This jaw is the single finger of a subsea gripper and closes between two prongs with a 14 mm gap. Take the pivot axis as datum, with the jaw shut. The gripping plane lies 41 mm below it, and the prongs part from about 105 mm ahead.

Two bushes press in from the sides, each 18 mm across and 14 mm long, with 3.8 mm flanges. The cheeks outside them are 45 mm apart. The body's floor lies 18 mm behind the pivot; from 4 mm below the pivot down, a 42 mm wide recess for the heel sets it back to 20.5 mm. The jaw swings 42°, driven by an 11 mm pin that travels level, 25 mm below the pivot, from 4.7 mm behind it to 15.2 mm ahead. The pin sits in a 21.6 mm wide ear with a 9 mm end radius. On each side of the ear it carries a sliding block, 14.92 mm wide, 16 mm long and 7.4 mm deep.

The pin can pull with 18.5 kN to close the jaw and push with 28.7 kN to open it, and 120 kg can hang on the tip in any direction. The jaw must grip rope and 19 mm T-bars, reach no more than 200 mm, and take grease between its bushes. Sea water; 30 a year.

Thirty a year doesn't pay for a casting pattern, so the jaw is profile-cut from 45 mm plate and milled. The plate is martensitic stainless, EN 1.4418, already tempered to 700 MPa.

The jaw is 37 mm wide, which with the bush flanges leaves 0.4 mm of play between the cheeks. From 99.5 mm ahead it steps down to a 13 mm blade, with 0.5 mm of room each side in the prongs. The step leans, and the tip stands 64 mm off its foot. With 120 kg pulling sideways, the blade sees about 1,177 × 64 / 591 = 127 MPa in bending, plus some twist from its hooked tip.

A 23 mm pocket in the heel takes the ear and leaves two 7 mm walls. A 15 mm wide slot in each wall guides a block. The slot's inner end has 6 mm corner radii, because the wall is most bent there.

Seventeen grooves at 6 mm pitch grip rope. A cross notch seats the T-bar on rounded lips, and a flute takes its stem. A sunk hole in the back holds a grease nipple.

The part in CadQuery (millimetres):

```python
"""Finger jaw."""

from math import asin, atan2, cos, degrees, hypot, radians, sin, sqrt
import cadquery as cq

PIVOT_X, PIVOT_Z = 26, 41
POSE, FULL_OPEN = 22, 42  # the jaw's angle from shut: with its pin at DRIVE_X, and with the tips 170 apart
DRIVE_X, DRIVE_Z = 21, 16  # actuation pins
LEVER = PIVOT_Z - DRIVE_Z
HEEL_LEAN = POSE - degrees(atan2(PIVOT_X - DRIVE_X, LEVER))  # a shut jaw's heel slot leans back by this
EDGE, BREAK = 0.5, 0.3  # chamfers
BLOCK_W = 15
BLOCK_H = 16
BLOCK_R = 1.5
BUSH_D = 18
JAW_W, JAW_CHAMFER = 37, 0.8
FACE_Y, BACK_Y = -PIVOT_Z, -15
BOSS_R, SPUR_AT, SPUR_R, HUMP_AT, HUMP_R = 15, (-2.5, 12.5), 4, (-9.5, -19), 35
WAIST_X, WAIST_R, BACK_R, CLAW_R = 70, 80, 77, 51
TIP_X, TIP_Y, TIP_R = 159, -79, 3.5
NOTCH_X, NOTCH_R, NOTCH_DEPTH, FRONT_LIP_R, REAR_LIP_R = 37.3, 7.5, 6.5, 4, 3  # a 19 mm T-bar (ISO 13628-8) seats on the lips
GROOVE_COUNT, GROOVE_X, GROOVE_PITCH, GROOVE_DEPTH = 17, 65, 6, 1.6
ROOT_GROOVES, BLADE_GROOVES = range(6), range(8, GROOVE_COUNT)  # of the finger jaw: behind its step, and ahead of it
GROOVE_R = 1.6  # root of the grooves
FLUTE_R = 8
FLUTE_DEPTH = 4.5
FLUTE_FROM = 40
FINGER_FLUTE_TO = 103
FLUTE_CHAMFER = 1.3
FLUTE_W = 2 * sqrt(FLUTE_R ** 2 - (FLUTE_R - FLUTE_DEPTH + FLUTE_CHAMFER) ** 2)  # under the chamfers
BLADE_T, STEP_X, STEP_LEAN, STEP_R = 13, 99.5, 40, 6
FINGER_CHAMFER_FROM, BLADE_RUN_OUT = (29, 5), 1  # degrees along back and claw at which the blade's chamfers run out, and in what radius
HEEL_R, HEEL_BACK, HEEL_CORNER_R = 40.5, -20, 7
HEEL_SLOT_DEPTH, HEEL_SLOT_ROOT_R, HEEL_SLOT_R, HEEL_SLOT_END = 8, 6, 2.2, 0.15  # one in each side; the wide radius lies where the wall is most bent
HAUNCH_Y, HAUNCH_R = -16, 12  # backs the heel's wall, which carries the closing force
HEEL_POCKET_W, HEEL_POCKET_AT, SAW_R = 23, (-24, -48), 40  # the heel pocket ends in the arc of a disc cutter
NIPPLE_ANGLE, NIPPLE_BORE = 41, 8.2
NIPPLE_D = 6
NIPPLE_SEAT = 11.7
CLAW_AT = (TIP_X - sqrt((CLAW_R + TIP_R) ** 2 - (TIP_Y - FACE_Y + CLAW_R) ** 2), FACE_Y - CLAW_R)
BACK_AT = (TIP_X - sqrt((BACK_R - TIP_R) ** 2 - (TIP_Y - BACK_Y + BACK_R) ** 2), BACK_Y - BACK_R)


def heel_reach(angle):
    """From a pivot to its actuation pin with the jaws open by this angle."""
    return LEVER / cos(radians(angle - HEEL_LEAN))


HEEL_SLOT_FROM = LEVER - BLOCK_H / 2 + BLOCK_R - HEEL_SLOT_END - HEEL_SLOT_ROOT_R
HEEL_SLOT_TO = heel_reach(FULL_OPEN) + BLOCK_H / 2 - BLOCK_R + HEEL_SLOT_END + HEEL_SLOT_R
SIDES = (cq.Location((0, 0, 0), (0, 1, 0), 0), cq.Location((0, 0, 0), (0, 1, 0), 180))


def polar(r, angle, about=(0, 0)):
    return about[0] + r * cos(radians(angle)), about[1] + r * sin(radians(angle))


def round_outline(circles):
    """An outline bounded clockwise by arcs of these circles (x, y, r) and their tangents; r < 0 is hollow."""
    normals = []
    for (xa, ya, ra), (xb, yb, rb) in zip(circles, circles[1:] + circles[:1]):
        ratio = (ra - rb) / hypot(xb - xa, yb - ya)
        ratio = round(ratio) if abs(ratio) > 1 - 1e-9 else ratio
        normals.append(degrees(atan2(yb - ya, xb - xa)) + 90 - degrees(asin(ratio)))
    x, y, r = circles[0]
    outline = cq.Workplane("XY").moveTo(*polar(r, normals[-1], (x, y)))
    for i, (x, y, r) in enumerate(circles):
        come, go = normals[i - 1], normals[i]
        turn = -((come - go) % 360) if r > 0 else (go - come) % 360
        end = polar(r, go, (x, y))
        outline = outline.threePointArc(polar(r, come + turn / 2, (x, y)), end)
        *centre, radius = circles[(i + 1) % len(circles)]
        following = polar(radius, go, centre)
        if hypot(following[0] - end[0], following[1] - end[1]) > 1e-6:
            outline = outline.lineTo(*following)
    return outline.close()


def jaw_circles():
    """The arcs of a jaw's outline, from the pivot over the back to the tip and home by the heel."""
    notch_y = FACE_Y + NOTCH_DEPTH - NOTCH_R

    def lip(r, side):
        return NOTCH_X + side * sqrt((NOTCH_R + r) ** 2 - (FACE_Y + r - notch_y) ** 2), FACE_Y + r, r

    corner_x = HEEL_BACK + HEEL_CORNER_R
    return [
        (0, 0, BOSS_R),
        (*SPUR_AT, SPUR_R),
        (*HUMP_AT, HUMP_R),
        (WAIST_X, WAIST_R + BACK_Y, -WAIST_R),
        (*BACK_AT, BACK_R),
        (TIP_X, TIP_Y, TIP_R),
        (*CLAW_AT, -CLAW_R),
        lip(FRONT_LIP_R, 1),
        (NOTCH_X, notch_y, -NOTCH_R),
        lip(REAR_LIP_R, -1),
        (0, 0, HEEL_R),
        (corner_x, -sqrt((HEEL_R - HEEL_CORNER_R) ** 2 - corner_x ** 2), HEEL_CORNER_R),
        (HEEL_BACK + HAUNCH_R, HAUNCH_Y, HAUNCH_R),
    ]


def groove_places():
    """The root of each groove, at even steps along the flat face and on round the claw."""
    places, root_r = [], CLAW_R + GROOVE_DEPTH
    for i in range(GROOVE_COUNT):
        x = GROOVE_X + i * GROOVE_PITCH
        turn = degrees(max(x - CLAW_AT[0], 0) / root_r)
        root = polar(root_r, 90 - turn, (min(x, CLAW_AT[0]), CLAW_AT[1]))
        places.append(cq.Location((*root, 0), (0, 0, 1), -turn))
    return places


def groove_outline(more=0):
    """One 90 degree groove, with its rounded root at the origin."""
    apex, half = GROOVE_R * (sqrt(2) - 1) + more * sqrt(2), GROOVE_PITCH / 2 - 0.2 + 3 * more
    tangent = (GROOVE_R + more) / sqrt(2)
    return (
        cq.Workplane("XY")
        .moveTo(-half, apex - half)
        .lineTo(-tangent, apex - tangent)
        .threePointArc((0, more), (tangent, apex - tangent))
        .lineTo(half, apex - half)
        .close()
    )


def groove_chamfers(sides):
    """What breaks the edges of these grooves (number, half width of the jaw there) on both sides."""
    cutter = groove_outline(EDGE).extrude(EDGE + BREAK, taper=45).val()
    places = groove_places()
    return [cutter.moved(places[i] * side * cq.Location((0, 0, -half))) for i, half in sides for side in SIDES]


def heel_slot():
    corners = [(side * (BLOCK_W / 2 - r), y, r) for side, y, r in (
        (-1, -HEEL_SLOT_FROM - HEEL_SLOT_ROOT_R, HEEL_SLOT_ROOT_R), (1, -HEEL_SLOT_FROM - HEEL_SLOT_ROOT_R, HEEL_SLOT_ROOT_R),
        (1, HEEL_SLOT_R - HEEL_SLOT_TO, HEEL_SLOT_R), (-1, HEEL_SLOT_R - HEEL_SLOT_TO, HEEL_SLOT_R))]
    return round_outline(corners).extrude(HEEL_SLOT_DEPTH).rotate((0, 0, 0), (0, 0, 1), -HEEL_LEAN)


def jaw_plate(low, high):
    """The jaw's outline between two heights, with chamfered edges."""
    return (
        round_outline(jaw_circles())
        .extrude(high - low)
        .faces("|Z").edges().chamfer(JAW_CHAMFER)
        .translate((0, 0, low))
    )


STEP_PLANE = cq.Plane((STEP_X, FACE_Y, 0), xDir=(*polar(1, -STEP_LEAN), 0), normal=(*polar(-1, 90 - STEP_LEAN), 0))
NIPPLE_PLANE = cq.Plane((*polar(NIPPLE_SEAT, NIPPLE_ANGLE), 0), xDir=(0, 0, 1), normal=(*polar(1, NIPPLE_ANGLE), 0))


def root_zone(angles):
    """All of a jaw that lies behind these places on its back and claw."""
    back, claw = 90 - angles[0], 90 - angles[1]
    return (
        cq.Workplane("XY", origin=(0, 0, -JAW_W))
        .polyline([
            (-HEEL_R, -2 * HEEL_R), polar(CLAW_R - 5, claw, CLAW_AT), polar(CLAW_R + 3, claw, CLAW_AT),
            polar(BACK_R - 5, back, BACK_AT), polar(BACK_R + 5, back, BACK_AT), (0, HEEL_R), (-HEEL_R, HEEL_R),
        ])
        .close()
        .extrude(2 * JAW_W)
    )


def run_outs(angles, r, low, high):
    """The cones in which chamfers end, on faces that look up from high and down from low."""
    ends = (polar(BACK_R + r, 90 - angles[0], BACK_AT), polar(CLAW_R - r, 90 - angles[1], CLAW_AT))
    return [
        cq.Solid.makeCone(r - BREAK, r + JAW_CHAMFER + 1, JAW_CHAMFER + 1 + BREAK, cq.Vector(*end, z), cq.Vector(0, 0, up))
        for end in ends
        for z, up in ((high - JAW_CHAMFER - BREAK, 1), (low + JAW_CHAMFER + BREAK, -1))
    ]


def finished_jaw(blank, flute_to, groove_sides):
    """The blank with its teeth, flute, heel, pivot bore and grease way cut."""
    groove = groove_outline().extrude(2 * JAW_W).translate((0, 0, -JAW_W)).val()
    teeth = blank.val().cut(*[groove.moved(place) for place in groove_places()])
    jaw = (
        cq.Workplane(obj=teeth)
        .cut(heel_slot().translate((0, 0, JAW_W / 2 - HEEL_SLOT_DEPTH)))
        .cut(heel_slot().translate((0, 0, -JAW_W / 2)))
    )
    jaw = cq.Workplane(obj=jaw.val().cut(*groove_chamfers(groove_sides)))

    flute = (
        cq.Workplane("XY", origin=(0, FACE_Y + FLUTE_DEPTH - FLUTE_R, 0))
        .moveTo(FLUTE_FROM - FLUTE_R, 0)
        .threePointArc(polar(FLUTE_R, -135, (FLUTE_FROM, 0)), (FLUTE_FROM, -FLUTE_R))
        .lineTo(flute_to, -FLUTE_R)
        .threePointArc(polar(FLUTE_R, -45, (flute_to, 0)), (flute_to + FLUTE_R, 0))
        .close()
        .revolve(360, (0, 0, 0), (1, 0, 0))
    )
    flute_rim_w = FLUTE_W + 4 * FLUTE_CHAMFER
    flute_rim = (
        cq.Workplane(cq.Plane(((FLUTE_FROM + flute_to) / 2, FACE_Y - FLUTE_CHAMFER, 0), xDir=(1, 0, 0), normal=(0, 1, 0)))
        .slot2D(flute_to - FLUTE_FROM + flute_rim_w, flute_rim_w)
        .extrude(2 * FLUTE_CHAMFER + EDGE, taper=45)
    )
    heel_pocket = cq.Workplane("XY", origin=(*HEEL_POCKET_AT, 0)).cylinder(HEEL_POCKET_W, SAW_R)
    pivot_bore = (
        cq.Workplane("XZ")
        .polyline([
            (0, -JAW_W / 2), (BUSH_D / 2 + EDGE, -JAW_W / 2), (BUSH_D / 2, EDGE - JAW_W / 2),
            (BUSH_D / 2, JAW_W / 2 - EDGE), (BUSH_D / 2 + EDGE, JAW_W / 2), (0, JAW_W / 2),
        ])
        .close()
        .revolve(360, (0, 0, 0), (0, 1, 0))
    )
    return (
        jaw.cut(flute)
        .cut(flute_rim)
        .cut(heel_pocket)
        .cut(pivot_bore)
        .copyWorkplane(cq.Workplane(NIPPLE_PLANE).workplane(offset=5))
        .cboreHole(NIPPLE_D, NIPPLE_BORE, 5, NIPPLE_SEAT)
    )


step_outline = (
    cq.Sketch()
    .push([(TIP_X / 2, (BLADE_T + JAW_W) / 2), (TIP_X / 2, -(BLADE_T + JAW_W) / 2)])
    .rect(TIP_X, JAW_W)
    .reset()
    .vertices()
    .fillet(STEP_R)
)
steps = cq.Workplane(STEP_PLANE).workplane(offset=-TIP_X).placeSketch(step_outline).extrude(2 * TIP_X)

blank = jaw_plate(-JAW_W / 2, JAW_W / 2).cut(steps).intersect(root_zone(FINGER_CHAMFER_FROM))
for cone in run_outs(FINGER_CHAMFER_FROM, BLADE_RUN_OUT, -BLADE_T / 2, BLADE_T / 2):
    blank = blank.cut(cq.Workplane(obj=cone))
blank = blank.union(jaw_plate(-BLADE_T / 2, BLADE_T / 2))

result = finished_jaw(blank, FINGER_FLUTE_TO, [(i, JAW_W / 2) for i in ROOT_GROOVES] + [(i, BLADE_T / 2) for i in BLADE_GROOVES])
```
